Under the press's upper beam a disc steadies the top of the turret's shaft and carries the ring of cams for the upper punches. Cams and shaft must share one axis. 40 a year.

Depths are below the beam's underside:
- **Beam:** an 80 mm centring bore, open above, and an 18 mm floor with four 13.5 mm holes at x and y ±58.
- **Bearing:** 6214, 125 mm outside and 24 mm high, lower face at 50. Its outer ring must slide upward as the shaft warms. The shaft ends at 25.
- **Cams:** mounting faces at 35, inside a wall 450 mm across that ends 0.5 below the beam. M8 threads lie on radius 208: at 0° and ±40° from each pressing point, and ±16° from each side. They are screwed on before the beam is lowered.

Besides the cams it carries 35 punches, each under 0.3 kg. Some oil is about.

Little weight hangs here, but three diameters must be true to each other. Grey iron is stiff, easy to turn and cheap. At 40 a year it is cast round a foam pattern with its windows, then turned all over, and the bearing's seat is ground.

- **Spigot:** 79.94 mm across and 6 mm high, it centres the disc in the beam.
- **Rim:** 449.9 mm across, it centres the cams by their inner wall.
- **Bearing seat:** 26 mm deep, which leaves the bearing 2 mm to slide upward. A recess above it clears the shaft's end by 7 mm.
- **Closed crown:** nothing can fall through the beam's open bore into the bearing.
- **Hub:** 184 mm across at its foot, and wider above. It has room for four M12 threads outside the bearing's seat.
- **Flange:** 12 mm thick. It leaves 23 mm under the beam for the heads of the cams' screws.
- **Windows:** eight holes of 70 mm lighten the flange.

The model, in OpenSCAD:

```openscad
// Cam disc. z is the height above the floor; the beam's underside lies at BEAM_Z.

$fn = 96;
eps = 0.01;

DISC_Z = 1240;
DISC_R = 225;
DISC_T = 12;
BEAM_Z = 1275;
DISC_SPIGOT = 80;
TOP_BEARING_Z = 1225;
FIT = 0.02;

// The point at that radius and angle, clockwise from the front pressing point (-y) as seen from above.
function polar(r, angle) = [-r * sin(angle), -r * cos(angle)];

function corners(x, y) = [[-x, -y], [x, -y], [x, y], [-x, y]];

PRESS_CAM_SCREWS = [for (a = [-40, 0, 40]) polar(208, a)];
SIDE_CAM_SCREWS = [for (a = [74, 106]) polar(208, a)];
DISC_SCREWS = corners(58, 58);

z = TOP_BEARING_Z;
r = DISC_R - 0.05;
seat = 62.5 + FIT / 2;
spigot = DISC_SPIGOT / 2 - 0.03;

// A cylinder from z0 to z1 at each point.
module bore(d, z0, z1, at = [[0, 0]]) {
    for (p = at)
        translate([p[0], p[1], z0])
            cylinder(d = d, h = z1 - z0);
}

// A profile (r, z) revolved about z.
module turned(profile) {
    rotate_extrude($fn = 360)
        polygon(profile);
}

module flutes(count, d, circle_r, z0, z1) {
    for (i = [0 : count - 1])
        rotate([0, 0, i * 360 / count])
            translate([circle_r, 0, 0])
                bore(d, z0, z1);
}

difference() {
    // bearing 6214, free to slide
    turned([
        [0, z + 32], [56, z + 32], [56, z + 26], [seat, z + 26],
        [seat, z + 1], [seat + 1, z], [92, z], [102, DISC_Z],
        [r, DISC_Z], [r, DISC_Z + DISC_T], [106, DISC_Z + DISC_T],
        [96, BEAM_Z], [spigot, BEAM_Z], [spigot, BEAM_Z + 5],
        [spigot - 1, BEAM_Z + 6], [0, BEAM_Z + 6]
    ]);

    flutes(8, 70, 150, DISC_Z - eps, DISC_Z + DISC_T + eps);

    for (turn = [0, 180])
        rotate([0, 0, turn])
            bore(9, DISC_Z - eps, DISC_Z + DISC_T + eps, concat(PRESS_CAM_SCREWS, SIDE_CAM_SCREWS));

    bore(12, BEAM_Z - 29, BEAM_Z + eps, DISC_SCREWS);
}
```
